- Tilts two camera boxes, one at each end, from −30 to +90°. Their leads run inside it.
- Positions are from the head's middle, right positive, with the cameras level.
- Bearings 20 × 32 × 7 at ±39 to ±46.
- Camera hubs: 20 mm bore, from ±46 to ±58, each with an M4 set screw from above at ±52.
- Worm wheel: 20 mm bore, 4 mm key, hub from 16 to 38, then a 1 mm shim.
- Four leads, 2 and 3 mm thick, enter from above between −25 and 0; two leave at each end.
- Two 5 mm stop pins stand 22 mm from the axis, 75° either side of upright, at −38 to −30. Something on the shaft must meet them 2° beyond each end of travel.
- Loads: 4 Nm; 98 N at each box, 60 mm outside its bearing.
- 100 a year.

The bearings, worm wheel and hubs slide on from the shaft's ends, so both ends are 20 h6 and a 23.5 mm collar between −39 and 16 is the shoulder. The left bearing sits against one side of it; the worm wheel, shim and right bearing stack against the other.

A 12 mm bore carries the leads. They enter through a slot 26 × 9 mm, milled in the thick collar. The leads rub on its edges whenever the shaft turns, and sharp steel would cut their sheaths, so the edges are rounded to 1 mm: outside on the mill, in the bore by hand with a burr. Between the bearings the 20/12 mm section, less its keyway, sees 98 N × 60 mm = 5.9 Nm, or about 10 MPa.

A 5 mm pin pressed into a reamed hole at −33 is the stop. The travel's middle is 30° above level, so the pin leans 30° forward of upright when the cameras are level, and it meets the two stops evenly. At 4 Nm it takes 180 N.

I turn it in 42CrMo4, gripped in collets. The keyway is 14 mm long. Flats 1 mm deep under the set screws keep burrs off the seats, so the hubs still slide off.

CAD program (build123d, mm):

```python
"""Tilt shaft."""

from functools import cache
from math import cos, radians, sin
from build123d import *

PIN_FIT = 0.02
LEAD = 0.5
UP = (0, 0, 1)
LEFT = (0, -1, 0)


def both(*values):
    return [s * v for v in values for s in (-1, 1)]


CHEEK_IN = 38
WORM_RISE = 18
HUB_FACE = 58
SET_SCREW_Y = 52
TILT_RANGE = (-30, 90)
TILT_STOP_Y = -33
TILT_PIN = 5
TILT_DOG = -sum(TILT_RANGE) / 2  # the shaft's pin leans so far from upright


def section(*corners):
    """Half section for a revolve about z: (radius, z) or (radius, z, chamfer)."""
    points = []
    for k, (r, z, *edge) in enumerate(corners):
        here = Vector(r, z)
        beside = [Vector(*corners[j % len(corners)][:2]) for j in (k - 1, k + 1)]
        points += [here + (p - here).normalized() * edge[0] for p in beside] if edge else [here]
    return Face(Wire.make_polygon([(p.X, 0, p.Y) for p in points]))


def outline(plane, *corners):
    """Closed outline on a plane: (u, v) or (u, v, radius)."""
    with BuildSketch() as sketch:
        with BuildLine():
            Polyline(*[c[:2] for c in corners], close=True)
        make_face()
        for u, v, *radius in corners:
            if radius:
                fillet(sketch.vertices().sort_by_distance((u, v, 0))[0], radius[0])
    face = sketch.sketch.face()
    return plane * (face if face.normal_at().Z > 0 else -face)


def pad(plane, u0, u1, v0, v1, radius=0):
    return outline(plane, *[(u, v, radius) if radius else (u, v) for u, v in ((u0, v0), (u1, v0), (u1, v1), (u0, v1))])


def oblong(plane, length, width):
    with BuildSketch() as sketch:
        SlotOverall(length, width)
    return plane * sketch.sketch.face()


def aim(points, way):
    """A place at each point whose -z points along the way: where a screw or a drill goes in."""
    return [Plane(p, z_dir=-Vector(way)).location for p in points]


def drill(points, way, d, depth, lead=0, tip=False):
    """Holes from these points; lead: a 90 degree countersink that deep; tip: the drill's point stays."""
    mouth = [(d / 2 + lead, 0), (d / 2, -lead)] if lead else [(d / 2, 0)]
    hole = Solid.revolve(section((0, 0), *mouth, (d / 2, -depth), (0, -depth - 0.3 * d * tip)), 360, Axis.Z)
    add([place * hole for place in aim(points, way)], mode=Mode.SUBTRACT)


def slot(plane, length, width, depth):
    """A keyway with round ends, sunk from the plane."""
    extrude(oblong(plane, length, width), -depth, mode=Mode.SUBTRACT)


TILT_WHEEL_Y = CHEEK_IN - WORM_RISE
DOG_WAY = Vector(sin(radians(TILT_DOG)), -cos(radians(TILT_DOG)), 0)  # in the tilt shaft


@cache
def make_tilt_shaft():
    """z runs from the head's middle to its right, x to its rear and y down: here LEFT points up, and UP to the right."""
    seat, end = 10, HUB_FACE - 0.2  # 20 h6
    with BuildPart() as part:
        revolve(section((6, -end, 1), (seat, -end, LEAD), (seat, -CHEEK_IN - 1), (11.75, -CHEEK_IN - 1, 0.3), (11.75, TILT_WHEEL_Y - 4, 0.3), (seat, TILT_WHEEL_Y - 4), (seat, end, LEAD), (6, end, 1)), Axis.Z)
        slot(Plane((0, -10.5, TILT_WHEEL_Y + 7), x_dir=UP, z_dir=LEFT), 14, 4, 3)
        for z in both(SET_SCREW_Y):
            extrude(pad(Plane.XZ.offset(9), -6, 6, z - 4, z + 4), 2, mode=Mode.SUBTRACT)
        slot(Plane((0, -12, -12), x_dir=UP, z_dir=LEFT), 26, 9, 12)  # the cameras' leads go in here, from above
        rims = edges().filter_by(lambda e: e.center().Y < -1 and abs(e.center().Z + 12) < 14)
        fillet(rims.filter_by(Axis.Y, reverse=True), 1)  # the leads rub on the slot's edges, outside and in the bore
        drill([DOG_WAY * 11.75 + (0, 0, TILT_STOP_Y)], -DOG_WAY, TILT_PIN - PIN_FIT, 7)
    return part.part


result = make_tilt_shaft()
```
